We need the inner end fitting of a drone's folding arm. It joins the carbon tube to the hinge and takes the latch's pull.

Origin on the tube's axis; x outward, y toward the folding side, z along the hinge bolt; in mm.

- Hinge bolt: 10 diameter at x 0, y 36, in a fork 53 wide inside and 65 outside, with a 1 mm washer each side.
- Open stop: the fork's cheeks end at x 12.
- Tube: carbon with an outer ply of glass, 50 outside, starting at x 40; a 42 mm way for wires.
- Latch: a pin 10 × 23 at x 73, y −38.5. A 6 mm link runs from it toward the hinge, with springs 12 in diameter behind it, and swings from −7° to 15°.

Lift bends the arm with up to 320 N m; the latch pulls up to 1.15 kN. Wet, muddy use. Carbon must be kept off bare metal. 80,000 a year.

All the arm's bending passes through this short piece, so I forge it in 7075-T6 and machine only the fits, the holes and the latch's slot, then anodise.

The hinge lug is milled to 51 mm, which fills the fork with its washers. Next to it a flange meets the cheeks at x 12; its forging draft leaves it about 9 mm thick there. The 320 N m works as a couple over the height of the fork, shared by the bolt and the stop faces.

The barrel is 60 mm outside, bored 50.3 mm from x 40 to 125. That gives 85 mm of bond with 0.15 mm of insulating glue all round if the tube sits central; where it touches the wall, its glass ply keeps the carbon off. The wall thins toward the mouth, and a rivet hole at x 72 backs up the glue. A rivet does touch the carbon at the edge of its hole, which misses the brief. It must at least be stainless and set wet with glue to keep water out; to meet the brief in full, the rivet has to go, once a test shows that the glue holds alone. The tube's cut end, which meets the shoulder at x 40, gets a coat of glue that hardens before the tube goes in.

The latch pin sits in a small fork with a 13.5 mm slot, just wide enough for the springs. Where the link swings inward the slot goes 2.8 mm deeper, which still leaves 5.7 mm over the wire way.

CAD program (build123d, mm):

```python
"""Arm root."""

from collections import namedtuple
from functools import cache
from build123d import *

PITCH = {3: 0.5, 4: 0.7, 5: 0.8, 6: 1.0, 8: 1.25, 12: 1.75}  # ISO 261, coarse
RIVET_HOLE = 4.9
FORGE_DRAFT = 3.5
TUBE_SEAT = 50.3
WIRE_BORE = 42
PIN_Y = 36
PIN_D = 10
STOP_X = 12
CHEEK_IN, CHEEK_OUT, SPACER_T = 26.5, 32.5, 1
ROOT_D, ROOT_END, ROOT_SEAT_X, ROOT_RIVET_X = 60, 125, 40, 72
LINK_Y = -38.5
LONG_PIN_X = 73
Pin = namedtuple("Pin", "d length flats flat_width")
LONG_PIN = Pin(10, 23, 8, 13)
LINK_AF = 6
LINK_SLOT = 13.5
LINK_SLOT_FLOOR = -29.5
Bore = namedtuple("Bore", "at along d depth kind lead pitch", defaults=("plain", 0, None))  # kind: plain, ream, tap, or nut (tapped through)
UP = (0, 0, 1)
DOWN = (0, 0, -1)
FLIP = Rot(180, 0, 0)
CUT = Mode.SUBTRACT


def point(frame, *xyz):
    return (frame * Pos(*xyz)).position


def way(frame, *xyz):
    return point(frame, *xyz) - frame.position


def facing(at, normal, x_dir=None):
    return Plane(at, x_dir=x_dir, z_dir=normal).location


def level(z, down=False):
    """A sketch plane at height z; one that looks down is turned about x."""
    return Pos(0, 0, z) * FLIP if down else Pos(0, 0, z)


def across(y):
    """A sketch plane (x, z) at y that looks toward -y."""
    return Plane.XZ.offset(-y).location


def rect(x0, x1, y0, y1):
    return [(x0, y0), (x1, y0), (x1, y1), (x0, y1)]


def anticlockwise(points):
    return points if sum(a[0] * b[1] - b[0] * a[1] for a, b in zip(points, points[1:] + points[:1])) > 0 else points[::-1]


def outline(points, r=0):
    with BuildSketch() as sketch:
        Polygon(*anticlockwise(points), align=None)
        if r:
            fillet(sketch.vertices(), r)
    return sketch.face()


def pad(face, height, at=Pos(), taper=0, both=False, mode=Mode.ADD):
    """An extrusion that narrows away from its sketch plane by the draft."""
    with BuildPart() as solid:
        extrude(face, height)
        if taper:
            draft(solid.faces().filter_by(Plane.XY, reverse=True), Plane.XY, taper)
        if both:
            mirror(about=Plane.XY)
    add(at * solid.part, mode=mode)


def block(x0, x1, y0, y1, z0, z1, r=0, mode=Mode.ADD):
    pad(outline(rect(x0, x1, y0, y1), r), z1 - z0, level(z0), mode=mode)


def turned(profile, at=Pos(), mode=Mode.ADD):
    """A profile of (radius, z) revolved about z."""
    revolve(at * Plane.XZ.location * outline(profile), Axis(at.position, way(at, *UP)), mode=mode)


def tap_drill(bore):
    """Diameter and depth of the drill that goes before the tap."""
    return round(bore.d - PITCH[bore.d], 1), bore.depth + 2 * PITCH[bore.d]


def drill(bores):
    """Drilled, reamed and tapped holes; threads are plain, at the major diameter."""
    tools = []
    for bore in bores:
        r = bore.d / 2
        steps = [(r + bore.lead, 0), (r, bore.lead)] if bore.lead else [(r, 0)]
        steps.append((r, bore.depth))
        if bore.kind == "tap":
            core, deep = tap_drill(bore)
            steps += [(core / 2, bore.depth), (core / 2, deep)]
        with BuildPart() as tool:
            turned([(0, 0), *steps, (0, steps[-1][1])], facing(bore.at, bore.along))
        tools.append(tool.part)
    add(tools, mode=CUT)


LUG_HALF, LINK_SLOT_X = CHEEK_IN - SPACER_T, (5, 95)
SWING_X, SWING_DEPTH, SWING_R = 35, 2.8, 5.5  # the slot is deeper where the link swings in as the toggle opens
ROOT_BORES = [Bore((0, PIN_Y, LUG_HALF), DOWN, PIN_D, 2 * LUG_HALF, "ream", 0.5),
              Bore((LONG_PIN_X, LINK_Y, LONG_PIN.length / 2), DOWN, LONG_PIN.d, LONG_PIN.length, "ream", 0.4),
              Bore((ROOT_RIVET_X, 0, ROOT_D / 2), DOWN, RIVET_HOLE, ROOT_D)]
ALONG_X = Plane.YZ.location


@cache
def root_forging():
    r = ROOT_D / 2
    with BuildPart() as root:
        turned([(0, 18), (r, 18), (r, 88), (r - 2.2, 96), (r - 2.2, ROOT_END + 1), (0, ROOT_END + 3)], ALONG_X)
        pad(outline(rect(STOP_X - 3, 23, LINK_Y + LINK_AF / 2, 29), 3), CHEEK_OUT - 0.5, taper=FORGE_DRAFT, both=True)
        pad(outline([(0, 25.5), (14, 17), (52, 17), (52, 26), (3, 46.5)], 2.5), LUG_HALF + 0.8, taper=FORGE_DRAFT, both=True)
        turned([(0, -LUG_HALF - 0.8), (10.4, -LUG_HALF - 0.8), (12, 0), (10.4, LUG_HALF + 0.8), (0, LUG_HALF + 0.8)], Pos(0, PIN_Y))
        pad(outline(rect(LONG_PIN_X - 9, LONG_PIN_X + 9, LINK_Y - 8.5, -15), 8), LONG_PIN.length / 2, taper=FORGE_DRAFT, both=True)
    return root.part


with BuildPart() as root:
    add(root_forging())
    turned([(0, -20), (WIRE_BORE / 2, -20), (WIRE_BORE / 2, ROOT_SEAT_X), (TUBE_SEAT / 2, ROOT_SEAT_X), (TUBE_SEAT / 2, ROOT_END - 0.5),
            (TUBE_SEAT / 2 + 0.5, ROOT_END), (40, ROOT_END), (40, ROOT_END + 5), (0, ROOT_END + 5)], ALONG_X, CUT)
    block(-20, STOP_X, -60, 60, LUG_HALF, 40, mode=CUT)
    block(-20, STOP_X, -60, 60, -40, -LUG_HALF, mode=CUT)
    block(*LINK_SLOT_X, -60, LINK_SLOT_FLOOR, -LINK_SLOT / 2, LINK_SLOT / 2, mode=CUT)
    pad(outline(rect(0, SWING_X, -LINK_SLOT / 2, LINK_SLOT / 2), SWING_R), 10, across(LINK_SLOT_FLOOR + SWING_DEPTH), mode=CUT)
    drill(ROOT_BORES)

result = root.part
```
